Part of a carton gripper: the shaft of a swinging hook that folds under the load.

1. It turns through 90° about its own length, between two bearing blocks whose inner faces are 200.6 mm apart.
2. A 12 mm grooved pin, 50 mm long, projects 29 mm from each end into a block. It must stay fixed in this part.
3. A 5 mm steel comb lies flat under it and carries the fingers. The comb has 9 mm holes on the centre line, 60 mm either side of the middle, and two of 5.5 mm at the middle, 6 mm either side of the line.
4. A 12 mm thick lever stands flat on top at the middle, with two M5 threads over those small holes.
5. The lever brings 24 Nm, from a cylinder that pushes on it with 480 N; the carton presses the comb with up to 330 N. With the hook folded, both forces point down.
6. 800 a year, wet at times.

Comb and lever both need a flat seat, on opposite sides of the turning axis. Bright square bar has both already, so the part is only sawn and drilled.

I take 25 mm mild steel, 200 mm long, which leaves 0.3 mm to the bearing block at each end. Each end has a reamed 12 mm hole, 22 mm deep, for the hinge pin, with 6.5 mm of metal around it. The holes are blind, so the middle stays solid for the screws.

Two M8 threads at ±60 mm hold the comb. At the middle, two 5.5 mm holes pass right through, so that long M5 screws clamp comb, bar and lever in one stack. Those holes leave 14 mm of width. Even with cylinder and carton together, 810 N, at the middle of the 227 mm between the bearings, 46 Nm on 1,458 mm³, the bar's weaker way, is 32 MPa, so strength is no concern. All holes are made in one jig to keep the pins in line. The bar is tumbled and zinc-plated.

CAD program (OpenSCAD, mm):

```openscad
// Hook bar.

$fn = 96;
eps = 0.01;

HOOK_BAR = 25;
HOOK_BAR_LENGTH = 200;
HINGE_PIN = 12;
HINGE_PIN_DEPTH = 22;
LEVER_SCREWS = [[-6, 0], [6, 0]];
COMB_SCREWS = [[0, -60], [0, 60]];
LEVER_SCREW_CLEAR = 5.5;  // M5
COMB_SCREW = 8;           // M8 thread


module through_holes(at, d) {
    for (p = at)
        translate(p)
            cylinder(d = d, h = HOOK_BAR + 2 * eps, center = true);
}


// Reamed blind hole, down from z = 0, with the run-out and tip of the drill that goes first.
module reamed_hole(d, depth) {
    core = d - 0.3;
    deep = depth + 0.5;
    rotate_extrude()
        polygon([
            [0, eps], [d / 2, eps], [d / 2, -depth],
            [core / 2, -depth], [core / 2, -deep],
            [0, -deep - core / 2 * tan(20)]
        ]);
}


difference() {
    cube([HOOK_BAR, HOOK_BAR_LENGTH, HOOK_BAR], center = true);

    through_holes(COMB_SCREWS, COMB_SCREW);
    through_holes(LEVER_SCREWS, LEVER_SCREW_CLEAR);

    for (side = [-1, 1])
        translate([0, side * HOOK_BAR_LENGTH / 2, 0])
            rotate([-90 * side, 0, 0])
                reamed_hole(HINGE_PIN, HINGE_PIN_DEPTH);
}
```
